When a dealer fits the control head to our vehicle radio, four countersunk M3 screws go in through the sides of the body. Their holes lead into a space that must stay dry, so each needs closing from outside once its screw is tight. Take the hole's centre as datum: the countersink is up to 6.3 mm across, in a flat wall, and the screw's head lies below the surface. A lip stands 5.1 mm in front of the centre. A sheet-metal cover then slides over with at least 0.8 mm between it and the wall. The dealer has no special tools, and may have to renew the piece if the head is changed. Expect splashes, dust and -30 to 50 °C. Four go with each radio: 40,000 a year.

The dealer needs something to press on with a thumb and peel off again, so I use a patch of self-adhesive polyester film. It needs no tool and no curing time.

It is 10 x 10, which leaves at least 1.8 of glued film all round the 6.3 countersink and just clears the lip 5.1 in front of the hole. A larger patch would ride up on that lip and leak.

At 0.2 thick it leaves 0.6 free under the cover, so the cover can't drag it off, and the film still spans the sunk screw head without help. The corners have a 2 mm radius against peeling. Being square, it fits in any of its four positions. The patches are cut on a steel-rule die.

The part in OpenSCAD (millimetres):

```openscad
// Sealing sheet.

$fn = 96;

HEAD_PATCH = 10;
LABEL = 0.2;

// packed loose: the dealer sticks one over each screw of the head
SEALING_SHEET_SIZE = [HEAD_PATCH, HEAD_PATCH, LABEL];
SEALING_SHEET_R = 2;

// A flat piece with rounded corners.
module plate(size, r) {
    linear_extrude(height = size[2])
        offset(r = r)
            square([size[0] - 2 * r, size[1] - 2 * r], center = true);
}

plate(SEALING_SHEET_SIZE, SEALING_SHEET_R);
```
